In the load brake of an actuator screw, this hub stands still or turns with the screw, depending on which way the load drives. Zero is the face of the friction disc that it rubs on.

- Disc: bronze, 34 mm outside, 12.4 mm bore, with four radial grooves 1.5 mm wide.
- Journal through it: 11.97 mm, free to turn.
- Needle thrust bearing: 26 mm across, 2 mm thick, between two 1 mm washers. The last washer ends at 9.8 mm, against a hub 33 mm across.
- A wrap spring, 32.4 mm inside when free and wound at 0.82 mm pitch, covers both hubs and is pushed on from the disc's side. Its coils are 0.8 mm thick and must not fall between the hubs.
- Thrust: 4,500 N while rubbing, 13,600 N at rest. The spring must pass 9.7 N m; it slips the other way at about 0.1 N m.
- Greased. 10,000 a year, two in each actuator.

One face rubs on bronze and the outside works under a spring, so both must be hard and true. The hub is turned from 16MnCr5, case-hardened and ground.

The bearing sits in a recess 27 mm across and 3.7 mm deep. Its stack is 4 mm thick, so the hubs stay 0.3 mm apart, well under one coil. The wall round the recess is 3 mm.

The outside is 32.98 mm. At the disc's end it falls to 32 mm over 1 mm of length, which lets the 32.4 mm spring start by hand. The remaining 8.5 mm carries ten coils. At a friction of 0.08 they multiply the slip torque by e^(2π x 10 x 0.08) = 152, about 15 N m against the 9.7 needed. That is to be tested.

The rubbing face has about 620 mm² clear of the grooves: 7 MPa at 4,500 N. The 12.05 mm bore runs free on the journal.

The part in CadQuery (millimetres):

```python
"""Outer hub. Its ground face, at z = 0, runs on the friction disc."""

import cadquery as cq

JOURNAL_D = 12
HUB_D = 33
OUTER_HUB_L = 9.5
HUB_LEAD_IN = (HUB_D - 1, 1)  # across and long; it opens the wrap spring
NEEDLE_D, NEEDLE_T, RACE_T, HUB_GAP = 26, 2, 1, 0.3  # AXK 1226 between two AS 1226
HUB_RECESS = NEEDLE_T + 2 * RACE_T - HUB_GAP

HUB_BORE, OUTER_HUB_D, HUB_RECESS_D = JOURNAL_D + 0.05, HUB_D - 0.02, NEEDLE_D + 1

hub = (
    cq.Workplane("XZ")
    .polyline([
        (HUB_BORE / 2, 0.3),
        (HUB_BORE / 2 + 0.3, 0),
        (HUB_LEAD_IN[0] / 2, 0),
        (OUTER_HUB_D / 2, HUB_LEAD_IN[1]),
        (OUTER_HUB_D / 2, OUTER_HUB_L),
        (HUB_BORE / 2, OUTER_HUB_L),
    ])
    .close()
    .revolve(360, (0, 0, 0), (0, 1, 0))
)
recess = (
    cq.Workplane("XY", origin=(0, 0, OUTER_HUB_L - HUB_RECESS))
    .circle(HUB_RECESS_D / 2)
    .extrude(HUB_RECESS)
    .faces("<Z")
    .edges()
    .fillet(0.5)
)

result = hub.cut(recess)
```
